Design the structural member of a walking robot's shin. It joins knee to ankle and carries both ankle drives. 200 a year, the same piece for left and right legs.

Datum: the knee axis, in the leg's middle plane.
- Knee axle: 20.5 mm seat on the datum.
- Lever pin: 20 mm, 17.9 mm behind and 40.2 mm below. A link pushes and pulls on it with up to 16.5 kN, 28.5 mm inboard of the middle plane.
- Ankle drives: axes 92 and 180 mm below, outputs on opposite sides, 40 mm from the middle plane. Each has a 78 mm housing and a shoulder 37 mm behind its output, with a 64 mm pilot, four M3 screws on a 71 mm circle and one 3 mm dowel on that circle, straight below the axis.
- Ankle fork: meets your lower end 337 mm below. Its slot is cut to your thickness.
- A front cover and a knee pad are screwed to your front edge from behind.

The cover leaves 50 mm ahead of the axis at the drives, and 35 mm at 300 mm below the knee.

The lever pin decides the thickness. Its load acts 28.5 mm from the seat's middle, so a 20 mm seat in 24 mm of plate, 23 mm long between its chamfers, sees 16,500 / 460 + 6 × 470,000 / (20 × 23²) = 302 MPa at its edge. 7075-T6 bears that; in 16 mm of plate it would be about 680 MPa, over the alloy's yield.

The drives' shoulders must sit 3 mm from the middle plane, which leaves a 6 mm web. I mill 80 mm pockets, 9 mm deep, from both sides. They leave an 8 mm wall between the drives and a 5 mm rim round them, 4.8 mm where the lever pin's bore comes nearest and 4.3 mm at its chamfers. If the link's whole push went that way, the 9 mm of plate inboard of the web would take 204 MPa × 20 × 8.5 = 34.7 kN on two shear planes 7.7 mm long: 34,700 / (2 × 9 × 7.7) = 250 MPa, under the 290 MPa or so at which the alloy yields in shear.

Below the drives the frame tapers to 30 mm where it enters the fork, with two M6 threads 18 mm deep in its end. A slot there saves weight.

Bores for axle and pin are 0.03 mm under size for a press fit. Both mouths of both bores have a 0.5 mm chamfer: axle and pin each enter by one face on the left leg and by the other on the right, where bores chamfered for the left leg alone would meet them with sharp mouths. Holes from behind, counterbored for the heads, take the screws of cover and pad.

The model, in build123d:

```python
"""Shin frame. x lies across the leg from its middle plane, y points to the rear, and z up from the ground: the knee axis is at z = 462."""

import math
from dataclasses import dataclass
from build123d import *

KNEE_Z = 462
ANKLE_DRIVE_Z = (370, 282)  # the upper drive, the lower drive
CUT = Mode.SUBTRACT
X = Vector(1, 0, 0)
Y = Vector(0, 1, 0)
Z = Vector(0, 0, 1)
WAY = {"x": X, "y": Y, "z": Z}
SHEET = {"x": Plane.YZ, "y": Plane.XZ, "z": Plane.XY}  # a sketch across x is in (y, z), across y in (x, z)
FAR = 2000


def polar(r, angle, centre=(0, 0)):
    return (centre[0] + r * math.cos(math.radians(angle)), centre[1] + r * math.sin(math.radians(angle)))


def circle_of(d, angles, centre=(0, 0)):
    return [polar(d / 2, a, centre) for a in angles]


def evenly(count, start=0):
    return [start + 360 * k / count for k in range(count)]


def closed(corners):
    """A face from corners, each a list of one point or of the three points of an arc."""
    edges = []
    for this, following in zip(corners, corners[1:] + corners[:1]):
        if len(this) == 3:
            edges.append(Edge.make_three_point_arc(*this))
        if (following[0] - this[-1]).length > 1e-5:
            edges.append(Edge.make_line(this[-1], following[0]))
    return Face(Wire(edges))


def outline(*points):
    """A polygon through (u, v) or (u, v, corner radius)."""
    spots, corners = [Vector(p[0], p[1]) for p in points], []
    for k, p in enumerate(points):
        here = spots[k]
        a, b = (spots[k - 1] - here).normalized(), (spots[(k + 1) % len(spots)] - here).normalized()
        if len(p) == 2 or not p[2]:
            corners.append([here])
            continue
        half = math.acos(a.dot(b)) / 2
        leg, rise = p[2] / math.tan(half), p[2] / math.sin(half) - p[2]
        corners.append([here + a * leg, here + (a + b).normalized() * rise, here + b * leg])
    return closed(corners)


def belt(*wheels):
    """The outline round circles (u, v, r), anticlockwise; a negative radius is a hollow, zero a corner."""
    normals, corners = [], []
    for a, b in zip(wheels, wheels[1:] + wheels[:1]):
        normals.append(math.degrees(math.atan2(b[1] - a[1], b[0] - a[0]) - math.acos((a[2] - b[2]) / math.dist(a[:2], b[:2]))))
    for k, (u, v, r) in enumerate(wheels):
        start, turn = normals[k - 1], (normals[k] - normals[k - 1]) % 360 - 360 * (r < 0)
        corners.append([Vector(*polar(r, start + turn * f, (u, v))) for f in ((0, 0.5, 1) if r else (0,))])
    return closed(corners)


def disc(d, u=0, v=0):
    return Face(Wire.make_circle(d / 2, Plane((u, v, 0))))


def slot(a, b, width):
    return belt((*a, width / 2), (*b, width / 2))


def blended(r, *faces):
    """The faces joined, with a radius in each hollow corner."""
    face = faces[0].fuse(*faces[1:]).clean().faces()[0]
    edges = face.outer_wire().order_edges()
    sense = math.copysign(1, sum(e.position_at(t).cross(e.position_at(t + 0.25)).Z for e in edges for t in (0, 0.25, 0.5, 0.75)))
    corners = [a.end_point() for a, b in zip(edges, edges[1:] + edges[:1]) if a.tangent_at(1).cross(b.tangent_at(0)).Z * sense < -0.1]
    return face.fillet_2d(r, [v for v in face.vertices() if any((Vector(v) - c).length < 1e-4 for c in corners)])


def pad(sketch, axis, a, b, mode=Mode.ADD):
    """Extrudes sketches along an axis from a to b."""
    faces = [(SHEET[axis] * s).translate(WAY[axis] * a) for s in (sketch if isinstance(sketch, list) else [sketch])]
    extrude(faces, amount=b - a, dir=WAY[axis], mode=mode)


def pocket(sketch, axis, a=-FAR, b=FAR):
    pad(sketch, axis, a, b, CUT)


def holes(spots, d, axis, a=-FAR, b=FAR):
    pocket([disc(d, *p) for p in spots], axis, a, b)


def spun(*profile):
    """A solid about z from (diameter, z) or (diameter, z, corner radius)."""
    return Solid.revolve(Plane.XZ * outline(*[(p[0] / 2, *p[1:]) for p in profile]), 360, Axis.Z)


def facing(at, way, across=None):
    """The place whose z points along way."""
    return Location(Plane(at, z_dir=way) if across is None else Plane(at, x_dir=across, z_dir=way))


CLEAR = {1.6: 1.8, 2: 2.2, 2.5: 2.9, 3: 3.4, 4: 4.5, 5: 5.5, 6: 6.6, 8: 8.4}
TAPPING = {2.2: (4.2, 1.8, 1.7, 2.6), 2.9: (5.5, 2.4, 2.3, 3.4), 4.2: (8, 3.1, 3.3, 4.5)}  # screws for plastics: head, its height, pilot hole, clearance hole


def tap(spots, d, axis, face, depth):
    """Blind tapped holes; depth has the sign of the way into the piece."""
    holes(spots, d, axis, *sorted((face, face + depth)))


def lead_in(spots, d, axis, face, way, size=0.5):
    """Chamfers the mouths of bores in a face that looks toward way (1 or -1)."""
    for spot in spots:
        add(facing(SHEET[axis].from_local_coords(spot) + WAY[axis] * face, WAY[axis] * way) * spun((0, -size), (d, -size), (d + 2 * size, 0), (0, 0)), mode=CUT)


UNDER = 0.03
KEY_PLAY = 0.03


@dataclass(frozen=True)
class Drive:
    code: str
    od: float  # over the gear housing
    barrel: float  # over the motor housing, the pilot for its bracket
    mount: tuple  # screw, count
    output: tuple  # screw, count, bolt circle, pilot bore
    key: tuple  # the two dowels that key reducer, hub and link: diameter, length
    bearing: tuple  # crossed roller: bore, outside, width, grams
    gear: tuple  # kind, ratio, pitch diameter, length, grams
    motor: tuple  # outside, stack, length over the windings, stator bore, rotor bore, N m, grams
    shaft: tuple  # outside, bore, its rear bearing's outside
    rating: tuple  # rated N m (motor x ratio x 0.85 cycloidal, x 0.7 strain wave), peak N m, degrees a second
    board: str
    brake: float = 0  # width
    holds: float = 0  # the brake's N m

    pcd = property(lambda s: (s.od + s.barrel) / 2)
    mount_spots = property(lambda s: circle_of(s.pcd, evenly(s.mount[1], 180 / s.mount[1])))
    output_spots = property(lambda s: circle_of(s.output[2], evenly(s.output[1], 180 / s.output[1])))
    key_spots = property(lambda s: circle_of(s.output[2], (0, 180)))
    key_out = property(lambda s: (s.key[1] - s.hub_z) / 2)
    case_key_spots = property(lambda s: circle_of(s.pcd, [90] * (s in (C, S))))  # a dowel keys reducer, case and bracket where the screws' friction has no margin
    tie = property(lambda s: {2: 1.6, 3: 2.5}.get(s.mount[0], 3))  # the two screws that keep the stack together
    tie_spots = property(lambda s: circle_of(s.pcd, (0, 180)))
    cap_spots = property(lambda s: circle_of(BOARDS[s.board][1], evenly(3, 90)))
    rollers = property(lambda s: (s.bearing[0] + s.bearing[1]) / 2)
    sleeve = property(lambda s: s.shaft[1] - 0.8)
    tight = property(lambda s: min(s.shaft[0] / 300, 0.06))  # interference in the H6 bores of reducer and brake; they go on with retaining compound
    nose = property(lambda s: s.sleeve - 0.44)  # the sleeve's end, which carries the output encoder's ring and runs in the board's bush
    way = property(lambda s: min(s.sleeve - 1.6, 13.5))  # for the cable
    link_bore = property(lambda s: s.output[3] - (7 if s.output[3] > 10 else 2.6))
    hub_z = property(lambda s: LIP + s.bearing[2])
    gear_z = property(lambda s: s.hub_z + s.gear[3])
    flange_z = property(lambda s: s.gear_z - RING_FLANGE)
    seat = property(lambda s: s.gear_z + {2: 5, 3: 6}.get(s.mount[0], 7))  # the shoulder that the bracket bears on
    stack_z = property(lambda s: s.gear_z + 5 + (s.motor[2] - s.motor[1]) / 2)
    wall_z = property(lambda s: s.gear_z + 6 + s.motor[2] + s.brake)
    board_z = property(lambda s: s.wall_z + REAR_WALL)
    length = property(lambda s: s.board_z + CAP_HEIGHT)
    boss = property(lambda s: 7 if s.gear[0] == "cycloidal" else 6 if s.gear[3] > 12 else 4.5)  # the tapped plate of the reducer's output
    wave = property(lambda s: s.gear[0] == "strain wave")
    front = property(lambda s: (s.shaft[0], s.shaft[2], BALL_WIDTH) if s.wave else INPUT_BEARINGS[s.shaft[0]])  # the rotor's front bearing; a cycloidal set has a second one in its carrier
    front_z = property(lambda s: s.gear_z + 2)
    rear_z = property(lambda s: s.wall_z - BALL_FLANGE)
    cam_z = property(lambda s: s.hub_z + s.boss + 2)  # the eccentric's collar
    tip_z = property(lambda s: s.flange_z + 0.2 if s.wave else s.cam_z - s.front[2])  # of the rotor's shaft
    web_z = property(lambda s: s.stack_z + s.motor[1] - 9 if s.front[2] > 5 else s.stack_z - 1)  # the rotor's seat; it stands back from a wide front bearing
    spring_bore = property(lambda s: (s.front[0] + s.front[1]) / 2 + 0.5)
    lead_spots = property(lambda s: circle_of(BOARDS[s.board][3], LEAD_ANGLES[s.board]))
    heat_spots = property(lambda s: thin_pins(s.board, "thermistor"))
    brake_spots = property(lambda s: thin_pins(s.board, "brake") * (s.board != "small"))  # the larger boards have these pads, with a brake or without


LIP = 3
RING_FLANGE = 5
REAR_WALL = 7.6
CAP_HEIGHT = 7.4
BALL_WIDTH = 4
BALL_FLANGE = 0.8
INPUT_BEARINGS = {20: (20, 32, 7), 15: (15, 24, 5)}
CASE_KEY = (3, 14)
BOARDS = {"small": (38.6, 33, 8, 33), "middle": (51.6, 45, 13, 45), "large": (87, 78, 17, 78)}  # outside, screw circle, bore, circle of the motor leads
LEAD_ANGLES = {"small": (17, 30, 43), "middle": (19, 30, 41), "large": (20, 30, 40)}
THIN_PIN_TURN = {"thermistor": 115, "brake": 146}
C = Drive("C", 78, 64, (3, 4), (4, 4, 31, 16), (4, 20), (40, 65, 10, 160), ("cycloidal", 53, 58, 18, 280), (60, 18, 26, 43, 33, 0.9, 250), (15, 12, 21), (40, 80, 450), "middle")
S = Drive("S", 78, 64, (3, 4), (4, 4, 31, 16), (4, 20), (40, 65, 10, 160), ("strain wave", 100, 51, 14, 170), (60, 10, 18, 43, 33, 0.5, 160), (15, 12, 21), (34, 82, 230), "middle", 7, 0.6)


def thin_pins(size, what):
    return circle_of(BOARDS[size][3], [a + THIN_PIN_TURN[what] for a in LEAD_ANGLES[size][:2]])


KNEE_LEVER = 44
LEVER_ANGLE = -66
FRAME_T = 24
AXLE_SEAT = 20.5
LEVER_PIN = polar(KNEE_LEVER, LEVER_ANGLE, (0, KNEE_Z))
SHIN_WEB = 6
FORK_TOP = 128
SHIN_SCREWS, SHIN_SCREW_Y = ((0, 326, 12), (0, 170, 14)), (-39, -22)
PAD_SCREWS, PAD_Y = [(0, 444)], -29
FORK_SCREWS = [(0, -7), (0, 7)]

half, (upper, lower) = FRAME_T / 2, ANKLE_DRIVE_Z
with BuildPart() as frame:
    pad(blended(8, belt((0, upper, 45), (*LEVER_PIN, 18), (0, KNEE_Z, 19)), disc(90, 0, lower),
                outline((-15, FORK_TOP - 3), (15, FORK_TOP - 3), (15, 170, 40), (30, 252), (36, lower), (36, upper), (0, KNEE_Z + 12), (PAD_Y, KNEE_Z - 8, 8), (PAD_Y, 410), (SHIN_SCREW_Y[0], upper), (SHIN_SCREW_Y[0], lower), (SHIN_SCREW_Y[1], 215, 40), (SHIN_SCREW_Y[1], 156, 20))), "x", -half, half)
    for s in (1, -1):
        holes([(0, upper), (0, lower)], C.od + 2, "x", *sorted((s * SHIN_WEB / 2, s * half)))
    for z in ANKLE_DRIVE_Z:
        holes([(0, z)], C.barrel, "x")
        holes(circle_of(C.pcd, evenly(4, 45), (0, z)), CLEAR[3], "x")
        holes([(0, z - C.pcd / 2)], CASE_KEY[0] + KEY_PLAY, "x")
    pocket(slot((-3, 192), (0, 222), 20), "x")
    for spot, d in (((0, KNEE_Z), AXLE_SEAT - UNDER), (LEVER_PIN, 20 - UNDER)):
        holes([spot], d, "x")
        for s in (1, -1):  # axle and pin enter by opposite faces on the left and the right leg
            lead_in([spot], d, "x", s * half, s)
    tap(FORK_SCREWS, 6, "z", FORK_TOP - 3, 18)
    for (x, z, _), y in zip(SHIN_SCREWS, SHIN_SCREW_Y):
        holes([(x, z)], TAPPING[2.9][3], "y")
        holes([(x, z)], 6.5, "y", y + 11)
    holes(PAD_SCREWS, TAPPING[2.9][3], "y")
    holes(PAD_SCREWS, 6.5, "y", PAD_Y + 11)

result = frame.part
```
